- Closes the end of a plastic tube that houses a release mechanism.
- Tube: 63 mm outside, 60 mm bore, cut square.
- One 3.4 mm hole in the tube's back, 5 mm in from the end, is there to hold the cap.
- The mechanism slides out through one end of the tube for service, so the cap must come off and go back many times.
- Nothing inside reaches the last 10 mm of the tube.
- Load: handling knocks only.
- Rain and sun; low mass matters, since it sits at the far end of a 930 mm bar on an aircraft.
- 60 a year, two on each aircraft.

A removable cap needs a flange, a plug and something for a screw to bite on. Printed in PA12 powder, all three are one piece without a mould.

The flange matches the tube at 63 mm and is 3 mm thick, with its outer edge rounded to 2 mm. The plug is 59.6 mm across, 0.2 mm clear all round, and 10 mm long with a chamfered end.

To save mass at the end of the bar, the cap is hollowed to a 1.5 mm wall and a 1.5 mm end face. That wall is too thin to hold a thread through repeated removal. So a 7 mm boss stands inside it at the tube's hole, 8.5 mm long, with a 2.3 mm pilot for a 2.9 mm tapping screw.

The part in build123d (millimetres):

```python
"""Upper cap."""

from build123d import *

PILOT_D = 2.3  # for 2.9 thread-forming screws
BOND = 0.2  # clearance all round the plug, which is not glued
UPPER_D = 63
TUBE_WALL = 1.5
CAP_T, CAP_L = 3, 10
BASE = (Align.CENTER, Align.CENTER, Align.MIN)
TOP = (Align.CENTER, Align.CENTER, Align.MAX)
CAP_SCREW = Pos(0, 0, -CAP_L / 2) * Rot(-90, 0, 0)  # at the back


def tube_cap(d):
    plug = d / 2 - TUBE_WALL - BOND
    with BuildPart() as cap:
        Cylinder(d / 2, CAP_T, align=BASE)
        fillet(cap.edges().group_by(Axis.Z)[-1], CAP_T - 1)
        Cylinder(plug, CAP_L, align=TOP)
        chamfer(cap.edges().group_by(Axis.Z)[0], 0.5)
        with Locations((0, 0, CAP_T / 2)):
            Cylinder(plug - 1.5, 2 * CAP_L, align=TOP, mode=Mode.SUBTRACT)
    return cap.part


plain, plug = tube_cap(UPPER_D), UPPER_D / 2 - TUBE_WALL - BOND
with BuildPart() as cap:
    add(plain)
    with Locations(CAP_SCREW * Pos(0, 0, plug - 0.5)):
        Cylinder(3.5, 8.5, align=TOP)
    with Locations(CAP_SCREW):
        Cylinder(PILOT_D / 2, UPPER_D, align=BASE, mode=Mode.SUBTRACT)

result = cap.part
```
